Nine leads of a 400 V motor, lying in a pattern 11.1 mm across, run from the hollow shaft into the terminal box through a brass screw, and this part must keep them centred and off the metal. Taking the outer face of the lead seal's own hollow screw as zero, the brass screw begins at 3 mm and ends at 28 mm inside the box, with a bore of 14 mm; between the two screws the shaft's M20 thread leaves an 18.5 mm core. The leads bend away sharply in the box, the motor vibrates and runs warm, and the part has to stay in place without being clamped; 1,500 are needed yearly.

What can hurt the leads is a brass edge, so the lining has to reach past the screw at the end where they bend. The sleeve is 30 mm long and stands 2 mm proud of the brass in the box. Both mouths are rounded by 0.9 mm.

PTFE insulates, stands the warmth, and lets the leads slide without chafing. The piece is round and simple, so it is turned from rod.

The 11.6 mm bore leaves 0.25 mm round the leads, which keeps them centred. The outside is 13.8 mm, an easy fit in the 14 mm bore, and the wall between is 1.1 mm.

A collar of 17 mm, 2 mm thick, lies in the 3 mm gap between the two screws. It is too wide to follow the leads out through the 14 mm bore, and the 1 mm of play keeps the soft PTFE from being squeezed.

The part in OpenSCAD (millimetres):

```openscad
// Lead sleeve. Lines the box's nipple and keeps the leads centred, so that they touch no metal; its collar is shut in between the two nipples. Origin under the collar.

$fn = 96;

box_spigot_length = 4;
box_floor = 11;
nipple_head = 6;
nipple_grip = 12;
nipple_gap = 3;
sleeve_bore = 11.6;
sleeve_d = 13.8;
sleeve_overhang = 2;
sleeve_mouth = 0.9;
sleeve_collar_d = 17;
sleeve_collar = 2;

nipple_length = box_floor - box_spigot_length + nipple_grip;

outside = sleeve_d / 2;
bore = sleeve_bore / 2;
collar = sleeve_collar_d / 2;
top = nipple_gap + nipple_length + nipple_head + sleeve_overhang;

// Points of a quarter circle about centre, counterclockwise from angle start.
function quarter(centre, r, start) =
    let (steps = $fn / 4)
    [for (i = [0 : steps]) centre + r * [cos(start + 90 * i / steps), sin(start + 90 * i / steps)]];

// Half the section of the sleeve, through points [r, z].
module half_section() {
    polygon(concat(
        quarter([bore + sleeve_mouth, sleeve_mouth], sleeve_mouth, 180),
        [
            [collar, 0],
            [collar, sleeve_collar],
            [outside, sleeve_collar],
            [outside, top]
        ],
        quarter([bore + sleeve_mouth, top - sleeve_mouth], sleeve_mouth, 90)
    ));
}

module sleeve() {
    rotate_extrude() half_section();
}

sleeve();
```
